- Job: the lower wall of a robot forearm, a welded box that carries 160 kg at its nose.
- Side plates: two, 5 mm mild steel, inner faces 110 mm apart. From the tail pivot at x = 0, their lower edge runs straight from a 60 mm tail radius to a 52 mm nose radius about x = 1,740 mm.
- Upper wall: comes round the tail and ends underneath at x = 20; at the nose it ends on top, 20 mm behind the round.
- Inside: round hubs, 90 mm across, at x = 0, 290 and 1,740.
- Bending at x = 290, where the box is about 232 mm deep: 2.3 kN·m from the 160 kg at rest. The wrist's and the arm's own weight, starts and stops add to it.
- Painted, indoor use. 300 a year.

This wall has to follow the side plates' edge under the arm and round the nose, and be welded along both. One laser-cut strip of S235, 110 mm wide and about 1,890 mm long when flat, does that with a single rolled bend.

Thickness is 5 mm. At the elbow the box has a section modulus of about 212 cm³, so 2.3 kN·m gives 11 MPa. Even ten times that load, to cover the arm's own weight and hard stops, gives 108 MPa, under half of S235's yield of 235 MPa, so strength asks for no more. Room at the nose sets the upper limit: the inside radius is 52 − 5 = 47 mm round a hub of 45 mm radius, which leaves 2 mm. An 8 mm strip would hit the hub.

Both ends lie on straight runs, clear of the bends, where they are easy to fit. Each stops 0.5 mm short of the seam's middle, for a 1 mm root gap with the upper wall.

The model, in CadQuery:

```python
"""Forearm belly."""

import math
import cadquery as cq

GAIN = 6                                    # tail pivot to nose pivot is 6 times tail pivot to elbow pivot
FORE_L = 1450
TAIL_L = FORE_L / (GAIN - 1)
FORE_W, FORE_T, FORE_TAIL_R, FORE_NOSE_R, FORE_HUMP, FORE_BEND = 120, 5, 60, 52, (270, 175), 40
Z = cq.Vector(0, 0, 1)


def tangents(circles):
    """The lines that touch circles (x, y, r), taken anticlockwise, each with the next."""
    lines = []
    for (x0, y0, r0), (x1, y1, r1) in zip(circles, circles[1:] + circles[:1]):
        out = math.atan2(y1 - y0, x1 - x0) - math.acos((r0 - r1) / math.hypot(x1 - x0, y1 - y0))
        lines.append([cq.Vector(x + r * math.cos(out), y + r * math.sin(out)) for x, y, r in ((x0, y0, r0), (x1, y1, r1))])
    return lines


FORE_CIRCLES = [(0, 0, FORE_TAIL_R), (TAIL_L + FORE_L, 0, FORE_NOSE_R), (FORE_HUMP[0], FORE_HUMP[1] - FORE_BEND - FORE_T, FORE_BEND + FORE_T)]
SEAM = 1                                    # root gap between the forearm's back and belly


def forearm_belly(gap):
    """The 5 mm band from just ahead of the tail's round, round the nose, to just behind it."""
    (tail, nose), (crest, hump), _ = tangents(FORE_CIRCLES)
    along, back = (nose - tail).normalized(), (hump - crest).normalized()
    start, end = tail + along * (20 + gap), crest + back * (20 - gap)
    up, down = Z.cross(along) * FORE_T, Z.cross(back) * FORE_T
    return (
        cq.Workplane("XY")
        .moveTo(start.x, start.y)
        .lineTo(nose.x, nose.y)
        .tangentArcPoint(crest, relative=False)
        .lineTo(end.x, end.y)
        .lineTo((end + down).x, (end + down).y)
        .lineTo((crest + down).x, (crest + down).y)
        .tangentArcPoint(nose + up, relative=False)
        .lineTo((start + up).x, (start + up).y)
        .close()
    )


result = forearm_belly(SEAM / 2).extrude(FORE_W / 2 - FORE_T, both=True)
```
